As a robot's ram travels up and down, it has to take the end of an energy chain with it and lead the cables into the ram. The link between ram and chain bolts to a flat bar on the ram's front, with M6 screws at heights 0 and 160 mm; the lower one is the datum. A 21 mm cable hole lies at height 40 on the same line. The chain's end is 107 mm wide and centred 123 mm in front of the bar. Its mounting face looks left, 31 mm left of the screw line, with M6 threads at height 127, 98 and 148 mm out. Guide brackets pass 27 mm to the right of the line. A hard stop loads the chain's end with 60 N. Forty are needed yearly.

The mounting faces of bar and chain are at right angles, so a folded sheet connects them directly. I use 3 mm S235, laser-cut and bent into a channel 205 mm high and 184 mm wide, with legs 54 mm deep.

The rear leg bolts to the bar and reaches 20 mm right of the screw line, which leaves 7 mm to the passing brackets. The web carries the chain. It stands on edge to the vertical load, so 60 N stresses it below 1 MPa, and the screws, 160 mm apart, feel about 46 N of pull. The front leg stiffens the free edge; its upper corner is bevelled.

A 21 mm hole in the rear leg continues the way into the ram. Four slots, 36 by 5 mm, lie just above that height, so the cables can be tied down before they turn in.

The model, in build123d:

```python
"""Z chain driver. Up is -X here, and +Y points away from the ram.

The origin lies on the web's lower edge and outer face, in line with the chain's middle, 20 mm below the lower screw.
"""

import math
from build123d import *

X, Y, Z = Vector(1, 0, 0), Vector(0, 1, 0), Vector(0, 0, 1)
CLEAR = {5: 5.5, 6: 6.6, 8: 9, 10: 11, 12: 13.5, 16: 17.5, 20: 22}
THIN = 2.28
SHEET = 3.04
LIGHT = 4.76
PLATE = 6.35
HEAVY = 19.05
THICK = 25.4
BEND_RADIUS = {THIN: 2.5, SHEET: 3.5, LIGHT: 5, PLATE: 8}
BASE_Z = 225
COLUMN_LENGTH = 2260
COLUMN_Z = BASE_Z + HEAVY
HEAD_Z = COLUMN_Z + COLUMN_LENGTH
SEAT_Z = HEAD_Z + HEAVY + PLATE
BEAM_H = 279.4
BEAM_TOP = SEAT_Z + THICK + BEAM_H
BRIDGE_Z = BEAM_TOP - 29
END_TOP = BEAM_TOP + 126
FOOT_BAR_H = 57.15
X_DECK_Z = END_TOP + FOOT_BAR_H
CARRIAGE_Y = 595
RAM_D = 127
STRIP_X = 707.5
STRIP_Z = 3455
RAM_WAY_Z, RAM_WAY_D = 3775, 21
CHAIN = {"X": (140, 50, 150, 3, 22), "Y": (150, 50, 135, 5, 15), "Z": (100, 45, 100, 18, 4)}
BEND_LINKS = 7
CHAIN_END_L = 70
CHAIN_END_T = 8
CHAIN_PLAY = 0.5
CHAIN_HOLES = 25
X_CHAIN_Y, X_BEND_X = 1780, -280
Y_CHAIN_X = 1488
Y_BEND_Y = -200
Y_TRAY_Z = BRIDGE_Z + 21
Z_CHAIN_Y, Z_BEND_Z = 402, 4005
Z_DRIVER_Z, Z_DRIVER_H, Z_DRIVER_LEG, Z_DRIVER_HOLES = 3715, 205, 54, (3735, 3895)
TIE_SLOT, TIE_SLOT_RISE, TIE_SLOT_Y = (36, 5), (67, 81), 24


def frame(origin, z=Z, x=X):
    return Plane(origin, x_dir=x, z_dir=z).location


def spots(at, points, z=0):
    return [at * Pos(x, y, z) for x, y in points]


def grid(xs, ys):
    return [(x, y) for x in xs for y in ys]


def lift(places, z):
    return [at * Pos(0, 0, z) for at in places]


def each(copies, places):
    return [copy * at for copy in copies for at in places]


def local(origin, places):
    return each([origin.inverse()], places)


AXIS = {"X": X, "Y": Y, "Z": Z}


def slid(at, axis, to):
    """The same frame, moved along an axis of the robot to that coordinate."""
    return Pos(AXIS[axis] * (to - at.position.dot(AXIS[axis]))) * at


LINK = {a: 2 * c[0] * math.sin(math.pi / (2 * BEND_LINKS)) for a, c in CHAIN.items()}
CHAIN_OUT = {a: c[0] + c[1] / 2 for a, c in CHAIN.items()}
END_OUT = {a: CHAIN_OUT[a] + CHAIN_PLAY + CHAIN_END_T for a in AXIS}
CHAINS = {
    "X": frame((X_BEND_X, X_CHAIN_Y, X_DECK_Z - END_OUT["X"])),
    "Y": frame((Y_CHAIN_X, Y_BEND_Y, Y_TRAY_Z + THIN + CHAIN_OUT["Y"]), Z, Y),
    "Z": frame((STRIP_X + CHAIN["Z"][0], Z_CHAIN_Y, Z_BEND_Z), -X, -Z),
}
CHAIN_SCREWS = grid((0,), (-CHAIN_HOLES, CHAIN_HOLES))
MOVING_ENDS = {a: CHAINS[a] * Pos(CHAIN[a][4] * LINK[a] - CHAIN_END_L / 2, 0, END_OUT[a]) for a in AXIS}
Z_DRIVER = slid(MOVING_ENDS["Z"], "Z", Z_DRIVER_Z) * Pos(0, 0, SHEET)
STRIP = frame((STRIP_X, CARRIAGE_Y - RAM_D / 2, STRIP_Z), -Y, Z)
Z_DRIVER_SCREWS = [slid(STRIP, "Z", z) for z in Z_DRIVER_HOLES]
RAM_WAY = slid(STRIP, "Z", RAM_WAY_Z)
Z_HALF = CHAIN["Z"][2] / 2 + 11
Z_DRIVER_BACK = Z_CHAIN_Y - (CARRIAGE_Y - RAM_D / 2 - PLATE)
Z_DRIVER_LINE = [(Z_HALF, -Z_DRIVER_LEG), (Z_HALF, 0), (Z_DRIVER_BACK, 0), (Z_DRIVER_BACK, -Z_DRIVER_LEG)]


def holes(places, d, depth):
    with Locations(*places):
        Hole(d / 2, depth)


def outline(points, r=0):
    with BuildSketch() as shape:
        Polygon(*points, align=None)
        if r:
            fillet(shape.vertices(), r)
    return shape.sketch


def bent_section(line, t):
    """The section of a sheet with square bends, in the plane YZ."""
    line = [Vector(p) for p in line]
    left = [Z.cross((b - a).normalized()) for a, b in zip(line, line[1:])]
    other = [p + n * t for p, n in zip(line, [left[0], *(a + b for a, b in zip(left, left[1:])), left[-1]])]
    with BuildSketch() as section:
        Polygon(*line, *other[::-1], align=None)
        for k in range(1, len(line) - 1):
            inner, outer = (other[k], line[k]) if left[k - 1].cross(left[k]).Z > 0 else (line[k], other[k])
            fillet(section.vertices().sort_by_distance(inner)[0], BEND_RADIUS[t])
            fillet(section.vertices().sort_by_distance(outer)[0], BEND_RADIUS[t] + t)
    return Plane.YZ * section.sketch


cut = [(-Z_DRIVER_H, -15), (-Z_DRIVER_H, -Z_DRIVER_LEG), (45 - Z_DRIVER_H, -Z_DRIVER_LEG)]
with BuildPart() as driver:
    extrude(bent_section(Z_DRIVER_LINE, SHEET), Z_DRIVER_H, dir=-X)
    extrude(Plane.XZ * outline(cut), Z_HALF, dir=Y, mode=Mode.SUBTRACT)
    holes(local(Z_DRIVER, spots(MOVING_ENDS["Z"], CHAIN_SCREWS) + lift(Z_DRIVER_SCREWS, PLATE)), CLEAR[6], SHEET)
    holes(local(Z_DRIVER, lift([RAM_WAY], PLATE)), RAM_WAY_D, SHEET)
    with BuildSketch():  # for the cables' ties
        with Locations(*grid([-rise for rise in TIE_SLOT_RISE], (-TIE_SLOT_Y, TIE_SLOT_Y))):
            SlotOverall(*TIE_SLOT, rotation=90)
    extrude(amount=-SHEET, mode=Mode.SUBTRACT)

result = driver.part
```
